- Tilts on the end of a robot's forearm and carries the turning tool flange. 600 a year.
- Datum: where the level tilt axis (y) crosses the upright flange axis (z).
- The forearm's barrel, up to 130 mm across, lies on the tilt axis from y = -52 to 58.
- Tilt reducer: pilot 150 mm, 12 M8 on 170, seat at y = -73.
- Flange reducer: the same pilot and screws, seat at z = -158, facing down.
- A gear train brings the flange's drive down past the barrel: shafts along y at z = 0 and -104 in 55 mm sleeves, with flanges seated at y = 72, and an idler on a 12 mm pin at z = -52. Gears are 56 mm across; shaft ends reach y = 105. A mitre pair meets at z = -104.
- Loads: 1,950 N m of tilt torque at peak; 188 kg hanging.
- Greased inside. Every screw goes in with thread locker, which also seals the tapped holes that open into the grease.
- Zero setting: a two-pin gauge enters 6 mm reamed holes, one in the leg's top at y = 69 for the tilt and one at z = -136, facing -y, for the flange.

The body has to reach round the barrel, so it is a fork: a ring on one side for the tilt reducer and a hollow leg on the other for the gears, joined below over the flange reducer. That shape, with its inner rooms, is a casting.

Ductile iron is chosen for the threads. The ring is only 17 to 19 mm thick and the lower seat gives the M8 screws 13 mm, which is enough in iron but short in aluminium. Only 15 mm of iron lies between that seat and the gears' recess, so the drill for the screw at y = 85 breaks through into the grease; the screw's thread locker seals it.

The leg opens outward. A milled recess 78 mm wide and 182 mm high, from y = 78 to 107, takes all three gears from outside and clears the shaft ends by 2 mm. Its side walls, about 13 mm, hold a cover's screws. Both sleeve bores and the idler's hole are finished from that side in one set-up, so the gears' 52 mm centre distances do not depend on turning the casting over.

CAD program (FreeCAD, mm):

```python
"""Wrist body."""

import math
import FreeCAD as App
import Part
from FreeCAD import Vector

DRAFT = 1.2
SLOPE = math.tan(math.radians(DRAFT))
STOCK = 4  # on cast faces that are machined
LEAD_IN = 0.6
WRIST_ZERO_PIN = 6
PITCH = {4: 0.7, 5: 0.8, 6: 1, 8: 1.25, 10: 1.5, 12: 1.75, 16: 2, 20: 2.5, 25: 1.5, 50: 1.5}
TAP_DRILL = {4: 3.3, 5: 4.2, 6: 5, 8: 6.8, 10: 8.5, 12: 10.2, 16: 14, 20: 17.5, 25: 23.5}
DRILL_POINT = 0.3  # of the diameter, at 118 degrees
X, Y, Z = Vector(1, 0, 0), Vector(0, 1, 0), Vector(0, 0, 1)


def plane(origin, x_dir, z_dir):
    """The placement of a plane at origin, with its x along x_dir and its normal along z_dir."""
    return App.Placement(Vector(*origin), App.Rotation(x_dir, z_dir.cross(x_dir), z_dir, "ZXY"))


TOP = plane((0, 0, 0), X, Z)
BOTTOM = plane((0, 0, 0), X, Vector(0, 0, -1))
NEAR = plane((0, 0, 0), X, Vector(0, -1, 0))
FAR = plane((0, 0, 0), X, Y)
REAR = plane((0, 0, 0), Y, X)
CENTRE = ((0, 0),)


def polar(r, angle, about=(0, 0)):
    return about[0] + r * math.cos(math.radians(angle)), about[1] + r * math.sin(math.radians(angle))


def ring_of(count, circle, start=0, about=(0, 0)):
    return [polar(circle / 2, start + 360 * k / count, about) for k in range(count)]


def corners_of(width, height, about=(0, 0)):
    return [(about[0] + u * width / 2, about[1] + v * height / 2) for u, v in ((1, 1), (-1, 1), (-1, -1), (1, -1))]


def through(side, origin):
    return App.Placement(Vector(*origin), side.Rotation)


WRIST_CASE_D = 150
WRIST_CASE_SCREWS = ring_of(12, 170)
PITCH_SEAT = 73
FLANGE_SEAT = 158
LEG_BEARING = (55, 72, 9)
BARREL_NEAR = 52
LEG_MODULE = 2
LEG_TEETH = 26
LEG_STEP = LEG_MODULE * LEG_TEETH
LEG_IN, SLEEVE_SEAT, LEG_FLOOR, LEG_FACE = 61, 72, 78, 107
SLEEVE_FLANGE_D = 76
SLEEVE_SCREWS = ring_of(4, 66, 45)
LEG_COVER_SCREWS = corners_of(76, 168, (0, LEG_STEP)) + [(-45, LEG_STEP), (45, LEG_STEP)]
IDLER_BEARING = (12, 32, 16)  # 3201


class Facing:
    """A flat at the height floor; size is a diameter, or (width, height, corner radius)."""

    def __init__(self, size, top, floor, at=CENTRE):
        self.size, self.top, self.floor, self.at = size, top, floor, at


class Recess(Facing):
    """A pocket or a bore."""


class Seat(Recess):
    """An H7 bore."""


class Drilled:
    def __init__(self, d, top, floor, at=CENTRE):
        self.d, self.top, self.floor, self.at = d, top, floor, at


class Reamed(Drilled):
    """An H7 hole for a dowel or pin."""


class Tapped(Drilled):
    """A metric thread down to floor; the drill goes three pitches further."""

    @property
    def drilled_to(self):
        return self.floor - 3 * PITCH[self.d]


def turned(profile):
    """The solid of revolution about z whose half section is profile, [(r, z), ...]."""
    points = [Vector(r, 0, z) for r, z in profile]
    return Part.Face(Part.makePolygon(points + points[:1])).revolve(Vector(0, 0, 0), Z, 360)


def cutter(cut):
    """What one feature takes away."""
    if isinstance(cut, Facing) and isinstance(cut.size, tuple):
        width, height, r = cut.size
        pocket = belt(oblong(-width / 2, width / 2, -height / 2, height / 2, r))
        pocket.translate(Vector(0, 0, cut.floor))
        return pocket.extrude(Vector(0, 0, cut.top - cut.floor))
    r = (cut.size if isinstance(cut, Facing) else cut.d) / 2
    mouth, end = [(r, cut.top)], [(0, cut.floor)]
    if isinstance(cut, Seat):
        mouth = [(r + LEAD_IN, cut.top), (r, cut.top - LEAD_IN)]
    elif isinstance(cut, Tapped):
        core = TAP_DRILL[cut.d]
        end = [(core / 2, cut.floor), (core / 2, cut.drilled_to), (0, cut.drilled_to - DRILL_POINT * core)]
    elif isinstance(cut, Drilled):
        end = [(0, cut.floor - DRILL_POINT * cut.d)]
    return turned([(0, cut.top), *mouth, (r, cut.floor), *end])


def machine(part, sides):
    """Cuts the features of each (side, features) from part."""
    tools = []
    for side, cuts in sides:
        for cut in cuts:
            tool = cutter(cut)
            for u, v in cut.at:
                spot = App.Placement(Vector(u, v, 0), App.Rotation())
                tools.append(tool.transformed((side * spot).toMatrix()))
    return part.cut(tools)


def belt(circles, inset=0):
    """The face inside a belt laid anticlockwise round circles (u, v, r); a negative r is a hollow, 0 a sharp corner."""
    circles = [(u, v, r - inset) for u, v, r in circles]
    pairs = list(zip(circles, circles[1:] + circles[:1]))
    normals = [math.degrees(math.atan2(b[1] - a[1], b[0] - a[0]) - math.asin((b[2] - a[2]) / math.dist(a[:2], b[:2]))) - 90 for a, b in pairs]
    edges = []
    for (a, b), arriving, leaving in zip(pairs, normals, normals[1:] + normals[:1]):
        edges.append(Part.LineSegment(Vector(*polar(a[2], arriving, a), 0), Vector(*polar(b[2], arriving, b), 0)).toShape())
        if b[2]:
            sweep = (leaving - arriving) % 360 - (360 if b[2] < 0 else 0)
            edges.append(Part.Arc(*(Vector(*polar(b[2], arriving + sweep * k / 2, b), 0) for k in range(3))).toShape())
    return Part.Face(Part.Wire(edges))


def slab(side, circles, height, edge=0, slope=SLOPE):
    """A belt's outline drawn from the plane side to height, with draft, and rounded at its far edge."""
    near = belt(circles).OuterWire
    far = belt(circles, slope * abs(height)).OuterWire
    far.translate(Vector(0, 0, height))
    part = Part.makeLoft([near, far], True, True)
    if edge:
        rim = [e for e in part.Edges if all(abs(v.Z - height) < 1e-5 for v in e.Vertexes)]
        part = part.makeFillet(edge, rim)
    return part.transformed(side.toMatrix())


def slabs(side, circles, height, edge=0, slope=SLOPE):
    """A slab to each side of a parting."""
    up, down = [slab(side, circles, way * height, edge, slope) for way in (1, -1)]
    return up.fuse(down).removeSplitter()


def oblong(u0, u1, v0, v1, r):
    return [(u1 - r, v1 - r, r), (u0 + r, v1 - r, r), (u0 + r, v0 + r, r), (u1 - r, v0 + r, r)]


def barrel(axis, pull, profile, at=(0, 0, 0), seam=0):
    """A round body, [(r, height along axis), ...], that lies in the parting: its two ends are crowned for draft.

    seam is the angle from pull to the seam of its round faces.
    """
    (r0, low), (r1, high), reach = profile[0], profile[-1], max(r for r, _ in profile) + 1
    low, high = low - r0 * SLOPE, high + r1 * SLOPE
    points = [(0, low - 1), (r0, low - 1), *profile, (r1, high + 1), (0, high + 1)]
    # a straight length is one face
    points = [b for a, b, c in zip(points[-1:] + points[:-1], points, points[1:] + points[:1]) if not a[0] == b[0] == c[0]]
    body = turned(points)
    if seam:
        body.rotate(Vector(0, 0, 0), Z, seam)
    fall = reach * SLOPE
    crown = [(0, low), (reach, low + fall), (reach, high - fall), (0, high), (-reach, high - fall), (-reach, low + fall), (0, low)]
    crown = Part.Face(Part.makePolygon([Vector(x, -reach, z) for x, z in crown])).extrude(Vector(0, 2 * reach, 0))
    return body.common(crown).transformed(plane(at, pull, axis).toMatrix())


def drum(axis, pull, d, low, high, at=(0, 0, 0)):
    return barrel(axis, pull, [(d / 2, low), (d / 2, high)], at)


def boss(side, d, low, high):
    """A round boss or core print that stands along the pull; d is its size at the top."""
    return turned([(0, low), (d / 2 + (high - low) * SLOPE, low), (d / 2, high), (0, high)]).transformed(side.toMatrix())


LOWER_SHAFT = (0, 2 * LEG_STEP)  # on the far side
IDLER = (0, LEG_STEP)
FLANGE_NIPPLE = through(REAR, (42, 10, -90))  # into the room of the lower mitre pair and the flange's reducer


def wrist_body_outside():
    part = slabs(REAR, oblong(LEG_IN, LEG_FACE + STOCK, -200, 100, 10), 53)
    part = part.common(slabs(REAR, oblong(0, 180, -FLANGE_SEAT - STOCK, 53, 30), 52, 24))
    for body in (
        barrel(Z, X, [(98, -FLANGE_SEAT - 3), (98, -130), (92, -122), (70, -102)], seam=90),
        barrel(Y, X, [(35, -62), (35, -14), (38, -2), (38, LEG_IN + 6)], (0, 0, -LOWER_SHAFT[1])),
        drum(Y, X, 192, -PITCH_SEAT - 3, -BARREL_NEAR - 4),
        slabs(REAR, oblong(1 - PITCH_SEAT, -BARREL_NEAR - 3, -135, -62, 5), 60, 3),
        boss(FLANGE_NIPPLE, 16, -20, 0),
    ):
        part = part.fuse(body)
    return part.removeSplitter()


def wrist_body_cores():
    room = barrel(Z, X, [(71, -200), (71, -150), (30, -150), (30, -LOWER_SHAFT[1] - 2)])
    room = room.fuse(barrel(Y, X, [(29, -31), (29, 30), (24, 32), (24, 90)], (0, 0, -LOWER_SHAFT[1])))
    leg = belt([(0, 0, 35), (*LOWER_SHAFT, 35)])
    leg.translate(Vector(0, 0, -200))
    leg = leg.extrude(Vector(0, 0, 400)).transformed(FAR.toMatrix())
    room = room.fuse(slabs(REAR, oblong(LEG_FLOOR + 3, LEG_FACE + 40, -160, 60, 4), 40).common(leg))
    return [room.removeSplitter(), drum(Y, X, WRIST_CASE_D - 2 * STOCK, -PITCH_SEAT - 30, -BARREL_NEAR)]


WRIST_BODY_CUTS = [
    (NEAR, [Recess(200, PITCH_SEAT + 6, PITCH_SEAT), Seat(WRIST_CASE_D, PITCH_SEAT, BARREL_NEAR), Tapped(8, PITCH_SEAT, BARREL_NEAR - 1, WRIST_CASE_SCREWS)]),
    (FAR, [
        Facing((112, 222, 20), LEG_FACE + 5, LEG_FACE, [IDLER]),
        Recess((78, 2 * LEG_STEP + 78, 38.5), LEG_FACE, LEG_FLOOR, [IDLER]),
        Recess(SLEEVE_FLANGE_D + 1, LEG_FLOOR, SLEEVE_SEAT, [(0, 0), LOWER_SHAFT]),
        Seat(LEG_BEARING[0], SLEEVE_SEAT, LEG_IN - 1),
        Seat(LEG_BEARING[0], SLEEVE_SEAT, 30, [LOWER_SHAFT]),
        Reamed(IDLER_BEARING[0], LEG_FLOOR, LEG_IN - 2, [IDLER]),
        Tapped(5, LEG_FACE, LEG_FACE - 12, LEG_COVER_SCREWS),
    ]),
    (BOTTOM, [Facing(250, FLANGE_SEAT + 7, FLANGE_SEAT), Seat(WRIST_CASE_D, FLANGE_SEAT, FLANGE_SEAT - 13), Tapped(8, FLANGE_SEAT, FLANGE_SEAT - 13, WRIST_CASE_SCREWS)]),
    (FAR, [Tapped(5, SLEEVE_SEAT, LEG_IN - 2, [(u, v + drop) for u, v in SLEEVE_SCREWS for drop in (0, LOWER_SHAFT[1])])]),
    (FLANGE_NIPPLE, [Tapped(6, 0, -21)]),
    (TOP, [Reamed(WRIST_ZERO_PIN, 53, 46, [(0, LEG_IN + 8)])]),
    (NEAR, [Reamed(WRIST_ZERO_PIN, 98, 92, [(0, -136)])]),
]

part = wrist_body_outside().cut(wrist_body_cores())
part = machine(part, WRIST_BODY_CUTS)

result = part.removeSplitter()
Part.show(result)
```
